- Presses a toothed idler wheel against filament; a finger pushes its free end to release.
- Datum: hinge axis, a 3 mm pin; distances toward the inlet, heights toward the carriage, x outward from the block's side wall.
- Idler axis: 18.85 mm along, 2.9 mm up. Wheel 14 mm long, x 2.6 to 16.6, largest diameter 10.1 mm, on a 3 x 19.8 mm axle, whose inner end may stand 1 mm into a groove in the block's wall.
- Thumbscrew: 30.5 mm along, x 9, shank 3.5 mm. Its 7 mm spring washer bears 10.6 mm below the hinge.
- Side walls: x 0 and 20.6 beside the wheel, 18.6 beyond it. A gear turns at x 21.5 and must never touch the axle.
- The block's roof is 4.8 mm below the hinge from 25 mm along.
- Opens 3.5° in use.
- Pinch up to 60 N; careless push 60 N, 50 mm along.
- 45 °C, indoors. 1,000 a year, without moulds.

Arm, paddle and wheel cheeks come out as one sintered PA12 piece, which needs no mould and no joints.

The axle is pressed into 2.97 mm reamed holes. In the outer cheek the hole stops at a 1.5 mm lip, so the axle cannot walk into the gear even if its fit loosens. A 2 mm hole through the lip lets a punch drive it out. The inner cheek takes about 47 N of the pinch, under 10 MPa on the axle.

The hinge bore is 3.1 mm, free on its pin. The thumbscrew's slot is 4.1 mm wide and 6.4 mm long, so the arm can tilt round the shank. A careless push bends the arm beside this slot: 60 x 16 = 960 N·mm on a section about 13 x 4.6 mm, or roughly 20 MPa. The paddle has a hollow for the finger and narrows to its tip.

The model, in FreeCAD:

```python
"""Right lever.

The hinge axis runs along x at y 2, z -12, and the block's side wall is at x 4; y points away from the inlet, z toward the carriage.
"""

import FreeCAD as App
import Part
from FreeCAD import Vector

HALF = 21
MODULE, PINION_TEETH, GEAR_TEETH = 0.5, 17, 50
CENTRE_PLAY = 0.1
DRIVE_Y = -MODULE * (PINION_TEETH + GEAR_TEETH) / 2 - CENTRE_PLAY
PATH_X = 9
FILAMENT_D = 1.75
BITE = 0.125
GRIP_W = 3.6
GROOVE_D = 7.6
WHEEL_L = 14
WHEEL_END = 0.6
CENTRES = GROOVE_D + FILAMENT_D - 2 * BITE  # the idler rides on the filament
IDLER = (DRIVE_Y, -CENTRES)
GRIP_X = PATH_X - GRIP_W / 2
WHEEL_X = GRIP_X - WHEEL_END
END_PLAY = 0.2
PLAY = 0.3
LEVER_X, LEVER_W, CHEEK_X = 4.3, 18, 24.3
LEVER_TOP, LEVER_BOTTOM, ROOF, HOLLOW_Y, TIP_Y = -18.3, -22.6, -16.8, -42, -52.5
CHEEKS = [(LEVER_X, WHEEL_X - END_PLAY), (WHEEL_X + WHEEL_L + END_PLAY, CHEEK_X)]
LIP_T, LIP_BORE = 1.5, 2  # a lip in the outer cheek keeps the axle off the gear; a punch passes its bore
PIVOT, BOSS_R, ROOF_Y = (2, -12), 3.4, -23
BACK = [(PIVOT[0] + 2, PIVOT[1] - 2.7), (-8, LEVER_BOTTOM)]  # the lever's sloping back
SCREW_X = 13
SCREW_Y = -28.5
SHANK_D = 3.5
PIN_SEAT = 2.97
PIVOT_BORE = 3.1


def across(x, points):
    """Points on the plane square to the hinge axis, given in (y, z)."""
    return [Vector(x, y, z) for y, z in points]


def rod(centre, radius, x0, x1):
    """A cylinder along the hinge axis from x0 to x1, its centre in (y, z)."""
    return Part.makeCylinder(radius, x1 - x0, Vector(x0, *centre), Vector(1, 0, 0))


# paddle, with a hollow for the finger, and arm, which thickens from the hollow toward the wheel
outline = across(LEVER_X, [
    (HOLLOW_Y, LEVER_TOP), (ROOF_Y + 1, ROOF - 0.8), (-20, -15), (-8, -15), PIVOT,
    *BACK, (TIP_Y + 2, LEVER_BOTTOM), (TIP_Y, -20.8), (TIP_Y, -18.8)])
hollow = Part.Arc(outline[-1], Vector(LEVER_X, -48, -19.5), outline[0]).toShape()
profile = Part.Wire(Part.makePolygon(outline).Edges + [hollow])
lever = Part.Face(profile).extrude(Vector(LEVER_W, 0, 0))
ridge = Vector(LEVER_X + LEVER_W / 2, HOLLOW_Y, LEVER_TOP)
lever = lever.makeFillet(5, [min(lever.Edges, key=lambda e: (e.CenterOfMass - ridge).Length)])
lever = lever.fuse(rod(PIVOT, BOSS_R, LEVER_X, LEVER_X + LEVER_W)).removeSplitter()

# the paddle narrows to its tip
right = LEVER_X + LEVER_W
p1 = Vector(LEVER_X, HALF, LEVER_BOTTOM)
p2 = Vector(LEVER_X, SCREW_Y, LEVER_BOTTOM)
p3 = Vector(LEVER_X + 5.6, TIP_Y, LEVER_BOTTOM)
p4 = Vector(right - 5.6, TIP_Y, LEVER_BOTTOM)
p5 = Vector(right, SCREW_Y, LEVER_BOTTOM)
p6 = Vector(right, HALF, LEVER_BOTTOM)
plan = Part.Wire([
    Part.LineSegment(p1, p2).toShape(),
    Part.Arc(p2, Vector(LEVER_X + 2.4, HOLLOW_Y, LEVER_BOTTOM), p3).toShape(),
    Part.LineSegment(p3, p4).toShape(),
    Part.Arc(p4, Vector(right - 2.4, HOLLOW_Y, LEVER_BOTTOM), p5).toShape(),
    Part.LineSegment(p5, p6).toShape(),
    Part.LineSegment(p6, p1).toShape(),
])
lever = lever.common(Part.Face(plan).extrude(Vector(0, 0, HALF))).removeSplitter()

# round the paddle's sides and tip, but not the edges that cross the hollow
rim = [e for e in lever.Edges
       if e.CenterOfMass.y < SCREW_Y - 1
       and (e.CenterOfMass.y < TIP_Y + 3 or e.BoundBox.XLength < LEVER_W / 2)]
lever = lever.makeFillet(0.6, rim)

for x0, x1 in CHEEKS:  # cheeks
    corners = across(x0, [
        (-20, LEVER_TOP), (-4, LEVER_TOP), PIVOT, (PIVOT[0], PIVOT[1] + BOSS_R),
        (DRIVE_Y, PIVOT[1] + BOSS_R), (-20, IDLER[1])])
    web = Part.Face(Part.makePolygon(corners + corners[:1])).extrude(Vector(x1 - x0, 0, 0))
    cheek = web.multiFuse([rod(IDLER, BOSS_R, x0, x1), rod(PIVOT, BOSS_R, x0, x1)]).removeSplitter()
    lever = lever.fuse(cheek).removeSplitter()

axle = rod(IDLER, PIN_SEAT / 2, LEVER_X, CHEEK_X - LIP_T)
punch = rod(IDLER, LIP_BORE / 2, LEVER_X, CHEEK_X)
pivot = rod(PIVOT, PIVOT_BORE / 2, LEVER_X, CHEEK_X)
lever = lever.cut(axle).cut(punch).cut(pivot)

# slot for the thumbscrew
slot_r = SHANK_D / 2 + PLAY
slot_y = SCREW_Y - 0.9
y0, y1 = slot_y - 6.4 / 2 + slot_r, slot_y + 6.4 / 2 - slot_r
s1, s2 = Vector(SCREW_X + slot_r, y0, 0), Vector(SCREW_X + slot_r, y1, 0)
s3, s4 = Vector(SCREW_X - slot_r, y1, 0), Vector(SCREW_X - slot_r, y0, 0)
slot = Part.Wire([
    Part.LineSegment(s1, s2).toShape(),
    Part.Arc(s2, Vector(SCREW_X, y1 + slot_r, 0), s3).toShape(),
    Part.LineSegment(s3, s4).toShape(),
    Part.Arc(s4, Vector(SCREW_X, y0 - slot_r, 0), s1).toShape(),
])
slot = Part.Face(slot).extrude(Vector(0, 0, LEVER_BOTTOM))

result = lever.cut(slot).removeSplitter()
Part.show(result)
```
